Needed: the upright plate that holds one end of four track rollers on a small carrier. It hangs in pairs under a level beam plate 727 mm long. Datum: the beam's front end and underside, depths measured down.

- Roller axles, 16 mm, at y 63, 271, 479 and 687, all 70 deep, clamped by M12 nuts on 35 mm washers.
- The axles are made for plates 6 mm thick, 84 mm apart.
- 50 mm cross members join the inner plates at y 217 and 583, down to 44 deep.
- The track's guide horns pass at 105 deep, between the two plates and 17 mm from each; beyond the end rollers the track climbs. Stones ride on the track.
- On a kerb's edge one roller takes 3.7 kN, shared by two plates. Turning on the spot adds about 0.9 kN sideways at each roller.
- Mud and water. 1,200 a year.

The plate is 6 mm S235, as the axles require, and laser-cut flat; one shape serves inner and outer places.

It hangs 87 mm deep. That puts 17 mm of height below each axle's centre, about 9 mm of steel under the hole, and keeps the lower edge 18 mm above the guide horns from the first roller to the last; beyond them the horns rise between the plates. Going deeper would not strengthen the edge that takes the kerb load, which pushes the axle up into the 62 mm of steel above the hole, and would take room from the stones.

The holes are 16.3 mm, so an axle goes through a welded pair by hand. One plate's share of the kerb load is 1.85 kN. Even if only half the thickness bears on the axle, that is 1,850 / (16 x 3) = 39 MPa.

The lower corners are rounded to 4 mm. Between the rollers the lower edge has three flared notches, 14 mm wide and 24 high.

CAD program (CadQuery, mm):

```python
"""Roller plate, in side view.

x runs rearward, with the beam's front end at -317; y is the height above the ground, with the beam's underside at 154.
"""

import cadquery as cq

PLATE = 6
BODY_FRONT = -317
FLOOR_Z = 160
TRACK_IN = 10
TRACK_LUG = 19
BEAM_REAR = 410
BEAM_LOW = 67
BEAM_UNDER = FLOOR_Z - PLATE
NOTCH_MOUTH, NOTCH_W, NOTCH_FLARE, NOTCH_H = 40, 14, 8, 24
ROLLER_D = 110
ROLLER_FIRST = -254
ROLLER_PITCH = 208
ROLLER_COUNT = 4
ROLLER_Y = [ROLLER_FIRST + k * ROLLER_PITCH for k in range(ROLLER_COUNT)]
ROLLER_Z = TRACK_LUG + TRACK_IN + ROLLER_D / 2
AXLE_HOLE = 16.3

plate = (
    cq.Workplane("XY", origin=(BODY_FRONT, BEAM_LOW, 0))
    .box(BEAM_REAR - BODY_FRONT, BEAM_UNDER - BEAM_LOW, PLATE, centered=False)
    .edges("|Z and <Y")
    .fillet(4)
)

notch = (
    cq.Workplane("XY")
    .moveTo(-NOTCH_MOUTH / 2, 0)
    .lineTo(NOTCH_MOUTH / 2, 0)
    .lineTo(NOTCH_W / 2, NOTCH_FLARE)
    .lineTo(NOTCH_W / 2, NOTCH_H - NOTCH_W / 2)
    .threePointArc((0, NOTCH_H), (-NOTCH_W / 2, NOTCH_H - NOTCH_W / 2))
    .lineTo(-NOTCH_W / 2, NOTCH_FLARE)
    .close()
    .extrude(PLATE)
)
for y in ROLLER_Y[:-1]:
    plate = plate.cut(notch.translate((y + ROLLER_PITCH / 2, BEAM_LOW, 0)))

plate = (
    plate.faces(">Z")
    .workplane(origin=(0, 0, PLATE))
    .pushPoints([(y, ROLLER_Z) for y in ROLLER_Y])
    .hole(AXLE_HOLE)
)

result = plate
```
